- Purpose: spread the heat of a motor drive's transistors, about 5 W, under the closed cap of a robot joint.
- Datum: the joint's axis, with +x toward the cable exit. The part lies 5 mm above the circuit board.
- Heat arrives through a soft pad of 14 x 56 mm, 4 mm thick when squeezed (3 W/mK), centred at x = -37. It touches only the tops of the six transistors, and ends 0.5 mm short of the board between them.
- Supports: four M3 posts on a 94 mm circle at 45°, 135°, 225° and 315°, where the cap's screws press down (brass hexagons of 5.5 mm, 32 mm long in all, which stand on the motor's aluminium housing); two M2.5 threaded spacers at (-18, 43) and (-24, -41).
- Keep clear for plugs and leads: a field of 52 x 70 mm (x by y) on the axis, a lane 50 mm wide from there to the +x edge, and bare live pins 14 mm wide up to y = 42.
- Room inside the cap: 110 mm across. Its roof is 6.4 mm above the plate's underside, and beyond y = 45 and y = -45 it slopes down in two facets, by 4 mm in 13.
- 1,500 a year.

If the transistors covered the whole pad, it would cost 0.004 / (3 × 0.014 × 0.056) = 1.7 K/W. Six usual packages of 5 x 6 mm cover only 180 mm², which makes up to 0.004 / (3 × 0.00018) = 7.4 K/W. So 5 W raise the transistors between 9 and 37 K above the plate. The plate's two faces, 62 cm² in all, can't shed 5 W to the still air under the cap: at 8 W/m²K that would take 100 K. Most of the heat leaves through the two posts beside the pad, at 0.032 / (115 × 0.000026) = 10.7 K/W each, which puts the plate there about 27 K above the motor's housing, joints not counted. The way to the posts needs a good conductor, and 2 mm of 5052 sheet loses only about 7 K on it. The outline is irregular but flat, so it's cut by laser with no tool.

- The disc is 104 mm across, with two flats 97 mm apart. A window of 54 x 72 mm and a slot 52 mm wide, open at the +x edge, make it a C round the plugs. The window's corners are rounded to only 2 mm, which clears the corners of the field that must stay clear by 0.6 mm. Rounded to 6 mm, they would reach 1.1 mm into it.
- The closed side of the C is 25 mm wide and covers the pad, but for 0.2 mm at two corners.
- A bay 16 mm wide runs out to y = 43 and keeps the metal off the live pins. It leaves 5.5 mm of plate outside it.
- Four 3.2 mm holes fit the posts. Two of 2.9 mm fit the spacers, whose uneven places allow only one way round.

The model, in CadQuery:

```python
"""Large heat plate."""

import cadquery as cq

board = 104
facet_from = 46
post_circle = 94
post = 3
plate_thick = 2
plate_window = (54, 72, 2)
plate_slot = 52
plate_bay = (16, 43)
plate_screws = ((-18, 43), (-24, -41))
CAP_WALL = 2.5
CLEAR = 2.9

wide, high, corner = plate_window
window = cq.Workplane("XY").rect(wide, high).extrude(plate_thick).edges("|Z").fillet(corner)
slot = cq.Workplane("XY").box(board, plate_slot, plate_thick, centered=(False, True, False))

wide, reach = plate_bay
bay = (
    cq.Workplane("XY")
    .box(wide, reach, plate_thick, centered=(True, False, False))
    .edges("|Z")
    .fillet(2)
)

result = (
    cq.Workplane("XY")
    .circle(board / 2)
    .extrude(plate_thick)
    .intersect(cq.Workplane("XY").box(2 * board, 2 * (facet_from + CAP_WALL), 4 * plate_thick))  # clear of the cap's facets
    .cut(window)
    .cut(slot)
    .edges("|Z")
    .filter(lambda e: abs(abs(e.Center().y) - plate_slot / 2) < 0.01)
    .fillet(1.5)
    .cut(bay)  # round the bare pins behind the power socket
    .faces(">Z")
    .workplane(origin=(0, 0, 0))
    .polarArray(post_circle / 2, 45, 360, 4)
    .hole(post + 0.2)
    # They lie unevenly, so that the heat plate goes on one way only.
    .faces(">Z")
    .workplane(origin=(0, 0, 0))
    .pushPoints(plate_screws)
    .hole(CLEAR)
)
```
